- Covers two screw recesses in the deck under a drone's sliding battery, and gives the bare deck a clean face when the battery is off.
- Datum: centre line x = 0, step wall in front of the battery y = 0, y forward; places as x/y in mm.
- Deck: flat, 54.4 wide, back to y = −104, with its rear corners cut off from about ±27/−97 to ±13/−104.
- Recesses to hide: 4.2 in diameter, at ±16/−94.4. Service must be able to reach the screws again.
- Keep open: four hook slots, 4.7 × 15.2, centred at ±15/−31 and ±15/−77, with edges flared by 0.6; and the contact opening, x ±14.2, from y = −7.9 to the wall.
- The battery's underside is drawn 0.4 above the deck and slides 7.6. Its hooks only keep it from lifting; nothing but the deck or its cover bears its weight.
- 50,000 a year.

Only 0.4 mm is free under the battery, which rules out a moulded lid over the deck. A 0.25 mm sheet, 0.2 mm of film and 0.05 mm of adhesive, leaves 0.15 mm. Nothing holds the battery up, so it sinks by that 0.15 mm, rests on the film and rubs on it as it slides. The film will scuff in time and can then be replaced.

Polycarbonate film lies flat and is tough enough for a hook that lands on it. With adhesive on its back it needs no fixing, and service can peel it off to reach the screws, then fit a new one. A steel-rule die cuts the outline and all openings in one stroke.

The edge stays about 1.3 mm inside the deck's edge, where fingers would otherwise lift it. The four slot openings are 2 mm larger than the slots all round, so they clear the 0.6 mm flares and a hook that lands slightly off does not catch the film. The contact opening is cleared by 1.3 mm at each side. Inner corners have 2 mm radii against tearing.

The model, in FreeCAD:

```python
"""Deck sheet. Here the step wall is at y = -17.6, not 0, and the deck's face at z = 31.5."""

import math
import FreeCAD as App
import Part
from FreeCAD import Vector

Z_DECK = 31.5
DECK_X = 27.6
TAIL_Y = -122
STEP_Y = -17.6
TAIL = [(13.3, TAIL_Y, 1), (DECK_X, -114.5, 6)]
SLOT_X = 17.3
SLOT_W = 4.7
SLOT_L = 15.2
SLOT_YS = (-41, -87)
SHEET, SHEET_MARGIN = 0.25, 1.7
PLUG_X = 14
PLUG_Y = -25.3


def sided(corners, side):
    return [(side * x, *rest) for x, *rest in corners]


def both(points):
    return [*points, *sided(points, -1)]


def whole(half):
    return [*half, *sided(half, -1)[::-1]]


def rect(x0, x1, y0, y1, r):
    return [(x0, y0, r), (x1, y0, r), (x1, y1, r), (x0, y1, r)]


def outline(corners, inset=0):
    """The face of a convex, counterclockwise polygon with rounded corners, drawn in by inset."""
    points, bends = [Vector(x, y, Z_DECK) for x, y, r in corners], []
    for k, p in enumerate(points):
        a = (p - points[k - 1]).normalize()
        b = (points[(k + 1) % len(points)] - p).normalize()
        angle = a.getAngle(b)
        p = p + Vector(-a.y - b.y, a.x + b.x, 0) * (inset / (1 + a.dot(b)))
        r = max(corners[k][2] - inset, 0.3)
        run = r * math.tan(angle / 2)
        middle = p + (b - a).normalize() * (r / math.cos(angle / 2) - r)
        bends.append([p - a * run, middle, p + b * run])
    edges = []
    for bend, after in zip(bends, bends[1:] + bends[:1]):
        edges.append(Part.Arc(*bend).toShape())
        edges.append(Part.LineSegment(bend[-1], after[0]).toShape())
    return Part.Face(Part.Wire(edges))


m, front = SHEET_MARGIN, STEP_Y - 1.6
up = Vector(0, 0, SHEET)
sheet = outline(whole([*TAIL, (DECK_X, front + m, 2 + m)]), m).extrude(up)

cuts = [outline(rect(-PLUG_X - 1.5, PLUG_X + 1.5, PLUG_Y - 1, 0, 2)).extrude(up)]
w, l = SLOT_W + 4, SLOT_L + 4
for x, y in both([(SLOT_X - SLOT_W / 2, y - SLOT_L / 2) for y in SLOT_YS]):
    cuts.append(outline(rect(x - w / 2, x + w / 2, y - l / 2, y + l / 2, 2)).extrude(up))

result = sheet.cut(cuts)
Part.show(result)
```
